This is one half of a toy robot's hollow boot, closed by screws onto a half that carries two pegs. Datum: the ankle axis on the boot's middle plane. The pegs stand at the datum and 12 mm back, 6 mm down; they end 6.7 mm out at 4.3 mm diameter and carry swinging link eyes that reach 5.5 mm out. Screws of 2.3 mm with 4.4 mm heads enter them from this side. A 22 mm cap with a 2.6 mm peg, 6.5 mm below its centre, covers them, centred 4.2 mm back and 3.6 mm down and seated 20.4 mm out. The knee is 38 mm up: a 3.8 mm pin, a link 7 mm out and the thigh's 19 mm ear from 9.9 mm. The base rests 16 mm down in a rim 24.75 mm out, 41.75 mm forward and 28.75 mm back. A sole screw rises 11.5 mm forward, 16 mm out. Two shin-plate pegs, 2.6 mm, enter the front seam 15 and 29 mm up. Pull: 45 N. Yearly: 200,000.

ABS, injection moulded with 1.5 mm walls, gives a stiff shell that also takes glue and tapping screws.

Two posts receive the pegs in sockets of 4.5 mm, so each peg is held at both ends. The posts stop 5.7 mm out, 0.2 mm clear of the link eyes. Between socket and screw head lies 1.6 mm of plastic, and the heads disappear under the cap in its round dish.

At the knee a lug 2.1 mm thick fits between link and ear, from 7.5 to 9.6 mm out. Its eye is 9 mm across with a 4.1 mm bore. A scallop round it, 20.4 mm wide at the lug's face, gives the thigh's ear 0.7 mm of room.

The base fits the rim with 0.15 mm of play. A shelf inside takes the sole screw; its pilot hole runs across the mould's opening, so it needs a slide. The shin plate's holes lie half in each boot half and need none.

The part in CadQuery (millimetres):

```python
"""Boot screw half. The origin lies on the boot's middle plane, 27 mm below the ankle axis; x runs back to the heel, y out through this half and z up."""

import math
import cadquery as cq

WALL = 1.5
DRAFT = 0.8  # degrees, bosses and ribs
PIN_DRAFT = 0.6  # bores, pegs and deep pockets
SHELL_DRAFT = 1.5
SHUT_DRAFT = 3.5  # edges of notches, along which the halves of a mould shut on each other
FAR = 60  # a length that reaches out of any shell
PLAY = 0.1
RELIEF = 0.7  # how far the instep ribs stand proud
SEAM_W, SEAM_DEPTH = 0.5, 0.35  # panel lines
PEG_HOLE = 2.7
PILOT_D, CLEAR_D = 1.9, 2.5
BOSS_D = 4.6
SPIGOT_L = 1
WELL_D, WELL_BORE, SEAT = 7.1, 4.7, 2.6
ARC = True
KNEE_Z = 65
ANKLE_Z = 27
GUIDE_OFFSET = (12, -6)  # second peg, from the ankle axis: 12 back and 6 down
EYE_L = 11
KNEE_BORE = 4.1
KNEE_LUG, KNEE_LUG_D, KNEE_ROOT, SCALLOP_D = (7.5, 9.6), 9, 2.4, 20.4
BOOT = ((11, -41.6, 28.6, 24.6, 24.6, 2.5), (15, -40.6, 28.6, 24.4, 24.4, 2.5), (19.5, -36.6, 28.5, 24, 24, 2.5, 0, 0.04), (23, -30.3, 28.3, 23.4, 23.4, 2.45, 0, 0.08),
        (26.3, -22.5, 27.9, 22.8, 22.8, 2.4, 0, 0.12), (29.5, -18.6, 27.2, 22.3, 22.3, 2.4, 0, 0.14), (36, -18.7, 24.8, 21.5, 21.5, 2.4, 0, 0.16), (48, -19.9, 18.6, 19.8, 19.8, 2.4, 0, 0.16),
        (56, -20.9, 13.8, 17, 17, 2.5, 0, 0.14), (62, -21.6, 12, 14.8, 14.8, 2.5, 0, 0.1), (74, -22, 11, 13.2, 13.2, 2.5, 0, 0.08))
BOOT_TOP = ((-30, 73), (-17.8, 73), (-13.3, 63.8), (0, 63.8), (0, 57.5), (30, 57.5), (30, 85), (-30, 85))
BOOT_LINES = (((-4, 49.5), (19, 49.5)), ((-4, 41), (23, 41)), ((-9.5, 57), (-4.5, 50.2)), ((-4.8, 48.7), (-6.5, 32)))
INSTEP_RIBS = (((-29.5, 21), (-27.5, 20), (-22.5, 29), (-26.5, 29)), ((-23.5, 23.6), (-21.5, 22.6), (-19.6, 28.6), (-21.5, 30)))
CAP_AT = (4.2, 23.4)
CAP_D = 22
CAP_SEAT = 20.4
CAP_PEG_DROP = 6.5
INSTEP_W = 19
SHIN_PEGS = (42, 56)
DECK_Z = 11
SOLE_SCREWS, SHELF_W, SHELF_H = ((-16, -11.5), (16, -11.5)), 4.2, 7


def slope(degrees):
    return math.tan(math.radians(degrees))


def polar(r, degrees, origin=(0, 0)):
    return origin[0] + r * math.cos(math.radians(degrees)), origin[1] + r * math.sin(math.radians(degrees))


def oblong(x0, x1, z0, z1):
    return (x0, z0), (x1, z0), (x1, z1), (x0, z1)


def stroke(a, b, width=SEAM_W):
    """The outline of a line from a to b."""
    dx, dz = polar(width / 2, math.degrees(math.atan2(b[1] - a[1], b[0] - a[0])) + 90)
    return (a[0] + dx, a[1] + dz), (a[0] - dx, a[1] - dz), (b[0] - dx, b[1] - dz), (b[0] + dx, b[1] + dz)


def grown(outline, by):
    """The outline with each side moved outward."""
    points = [cq.Vector(*p[:2]) for p in outline]
    sense = math.copysign(1, sum(a.cross(b).z for a, b in zip(points, points[1:] + points[:1])))
    out = []
    for k, p in enumerate(points):
        a, b = (p - points[k - 1]).normalized(), (points[(k + 1) % len(points)] - p).normalized()
        moved = p + cq.Vector(a.y + b.y, -a.x - b.x) * (sense * by / (1 + a.dot(b)))
        out.append((moved.x, moved.y, *outline[k][2:]))
    return out


def contour(outline, y):
    """A closed wire of lines and arcs."""
    path = cq.Workplane("XZ", origin=(0, y, 0)).moveTo(*outline[0][:2])
    k = 1
    while k < len(outline):
        if len(outline[k]) > 2:
            path = path.threePointArc(outline[k][:2], outline[k + 1][:2])
            k += 2
        else:
            path = path.lineTo(*outline[k])
            k += 1
    return path.close()


def slab(outline, start, end, draft=0):
    """A prism along Y on an outline in XZ, that leans in by draft from start to end."""
    if not draft:
        return contour(outline, start).extrude(start - end)
    last = grown(outline, -abs(end - start) * slope(draft))
    return cq.Workplane(obj=cq.Solid.makeLoft([contour(outline, start).val(), contour(last, end).val()], True))


def post(at, start, end, d, draft=0):
    """A round bar that leans in by draft, laid as slab lays its prism."""
    base, along, long = cq.Vector(at[0], start, at[1]), cq.Vector(0, 1, 0), end - start
    if draft:
        return cq.Workplane(obj=cq.Solid.makeCone(d / 2, d / 2 - long * slope(draft), long, base, along))
    return cq.Workplane(obj=cq.Solid.makeCylinder(d / 2, long, base, along))


def flowing(rows, count):
    """Rows at even steps, on curves that pass through the given ones and never overshoot them."""
    steps = [math.hypot(b[0] - a[0], max(abs(v - u) for u, v in zip(a[1:5], b[1:5]))) for a, b in zip(rows, rows[1:])]
    rates = [[(v - u) / h for u, v in zip(a, b)] for a, b, h in zip(rows, rows[1:], steps)]
    slopes = [rates[0], *([2 * p * q / (p + q) if p * q > 0 else 0 for p, q in zip(a, b)] for a, b in zip(rates, rates[1:])), rates[-1]]
    run, out = [0], []
    for h in steps:
        run.append(run[-1] + h)
    for i in range(count):
        s = run[-1] * i / (count - 1)
        k = min(sum(r <= s for r in run), len(steps)) - 1
        t, h = (s - run[k]) / steps[k], steps[k]
        out.append([(1 + 2 * t) * (1 - t) ** 2 * a + t * (1 - t) ** 2 * h * p + t * t * (3 - 2 * t) * b + t * t * (t - 1) * h * q
                    for a, b, p, q in zip(rows[k], rows[k + 1], slopes[k], slopes[k + 1])])
    return out


def inner_rows(rows, inset):
    """The rows of the surface that lies inset inside these: a ball of that radius is rolled along each profile."""
    heights = [r[0] for r in rows]

    def row_at(z):
        k = min(max(sum(h <= z for h in heights), 1), len(rows) - 1)
        t = min(max((z - heights[k - 1]) / (heights[k] - heights[k - 1]), 0), 1)
        return [a + (b - a) * t for a, b in zip(rows[k - 1], rows[k])]

    low, high = heights[0] - 1, heights[-1] + 1
    pick, out = (min if inset > 0 else max), []
    for z in [low + (h - heights[0]) * (high - low) / (heights[-1] - heights[0]) for h in heights]:
        ball = [(row_at(z + dz), dr) for dr, dz in (polar(inset, a) for a in range(-90, 91, 6))]
        x0, x1, front, rear = [way * pick(way * r[i] - dr for r, dr in ball) for i, way in ((1, -1), (2, 1), (3, 1), (4, 1))]
        if x1 - x0 > 1.5 and min(front, rear) > 0.5:
            out.append([z, x0, x1, front, rear, *row_at(z)[5:]])
    return out


def section(row, past, lean):
    """One row as a wire. It leans in from the parting by lean."""
    z, x0, x1, _, rear, full, _, egg = row
    middle, half, deep = (x0 + x1) / 2, (x1 - x0) / 2, rear + past

    def point(degrees):
        c, s = polar(1, degrees)
        size = (abs(c) ** full + abs(s) ** full) ** (1 / full)
        c, s = c / size, s / size
        return cq.Vector(middle + (half - min(lean * deep, half / 2) * s) * c, deep * s * (1 + egg * c) - past, z)

    points = [point(k * 180 / 14) for k in range(15)]
    ways = [(point(0.1) - points[0]) * (1800 / 14), (points[-1] - point(179.9)) * (1800 / 14)]
    curve = cq.Edge.makeSpline(points, tangents=ways, parameters=[float(k) for k in range(15)], scale=False)
    return cq.Wire.assembleEdges([curve, cq.Edge.makeLine(points[-1], points[0])])


def skin(inset=0):
    """The smooth body through the boot's rows, on one side of the parting. With inset it is smaller all round, and runs past the parting and past its open ends."""
    fine = flowing([(*r, 0, 0)[:8] for r in BOOT], 120)
    count = 2 * len(BOOT)
    rows = flowing(inner_rows(fine, inset) if inset else fine, count)
    wires = []
    for k, row in enumerate(rows):
        a, b = rows[max(k - 1, 0)], rows[min(k + 1, count - 1)]
        steep = min(math.hypot(1, max(abs(b[1] - a[1]), abs(b[2] - a[2])) / (b[0] - a[0])), 3)
        wires.append(section(row, 0.5 if inset else 0, slope(SHELL_DRAFT) * steep))
    return cq.Workplane(obj=cq.Solid.makeLoft(wires))


def seams(lines):
    """Cutters for panel lines in a body."""
    cutters = slab(stroke(*lines[0]), -1, 32, -PIN_DRAFT)
    for line in lines[1:]:
        cutters = cutters.union(slab(stroke(*line), -1, 32, -PIN_DRAFT))
    return cutters.cut(skin(SEAM_DEPTH))


KNEE = 0, KNEE_Z
ANKLE_POSTS = (0, ANKLE_Z), (GUIDE_OFFSET[0], ANKLE_Z + GUIDE_OFFSET[1])


def knee_lug_outline(radius):
    """The lug's eye and the sector that carries it down to the boot's wall."""
    return [polar(KNEE_LUG_D / 2, -10, KNEE), (*polar(KNEE_LUG_D / 2, 90, KNEE), ARC), polar(KNEE_LUG_D / 2, 190, KNEE),
            polar(radius, 235, KNEE), (*polar(radius, 270, KNEE), ARC), polar(radius, 305, KNEE)]


def shin_peg_notches():
    return cq.Workplane("YZ", origin=(-12, 0, 0)).pushPoints([(0, z) for z in SHIN_PEGS]).circle(PEG_HOLE / 2).extrude(12 - FAR)


def scallop():
    """Room for the thigh's ear, which widens from the face of the lug."""
    return post(KNEE, -1, FAR, SCALLOP_D - 2 * (KNEE_LUG[1] + 1) * slope(SHUT_DRAFT), -SHUT_DRAFT)


(lug_from, lug_to), shoulder = KNEE_LUG, EYE_L / 2 + 0.2
screw_x, screw_y = SOLE_SCREWS[1]
lug = slab(knee_lug_outline(SCALLOP_D / 2 + KNEE_ROOT), lug_from, FAR, -DRAFT)
shelf = slab(oblong(screw_y - SHELF_W / 2, screw_y + SHELF_W / 2, DECK_Z - 2, DECK_Z + SHELF_H), screw_x - 3, 30, -DRAFT)
dish = post(CAP_AT, CAP_SEAT - WALL, 30, CAP_D + 2 * WALL, -DRAFT)

room = skin(WALL).cut(lug).cut(shelf).cut(dish)
for at in ANKLE_POSTS:
    room = room.cut(post(at, shoulder, CAP_SEAT, WELL_D, -DRAFT))

instep = slab(INSTEP_RIBS[0], 0, INSTEP_W / 2, 1).union(slab(INSTEP_RIBS[1], 0, INSTEP_W / 2, 1)).intersect(skin(-RELIEF))

top = (
    slab(BOOT_TOP, -1, FAR)
    .union(scallop())
    .cut(slab(knee_lug_outline(SCALLOP_D / 2 + 1), lug_from, lug_to))
)

pilot = cq.Workplane(obj=cq.Solid.makeCone(
    PILOT_D / 2, PILOT_D / 2 - (SHELF_H - 1) * slope(PIN_DRAFT), SHELF_H - 1, cq.Vector(screw_y, screw_x, DECK_Z), cq.Vector(0, 0, 1)))

half = (
    skin()
    .cut(seams(BOOT_LINES))
    .union(instep)
    .cut(room)
    .cut(top)
    .cut(post(CAP_AT, CAP_SEAT, FAR, CAP_D + 2 * PLAY, -DRAFT))
    .cut(post((CAP_AT[0], CAP_AT[1] - CAP_PEG_DROP), 15, FAR, PEG_HOLE))
    .cut(post(KNEE, 0, FAR, KNEE_BORE))
    .cut(pilot)
    .cut(shin_peg_notches())
)
for at in ANKLE_POSTS:
    half = (
        half.cut(post(at, shoulder + SEAT, CAP_SEAT + 1, WELL_BORE, -DRAFT))
        .cut(post(at, 0, shoulder + SPIGOT_L, BOSS_D - PLAY))
        .cut(post(at, 0, CAP_SEAT, CLEAR_D))
    )

result = half
```
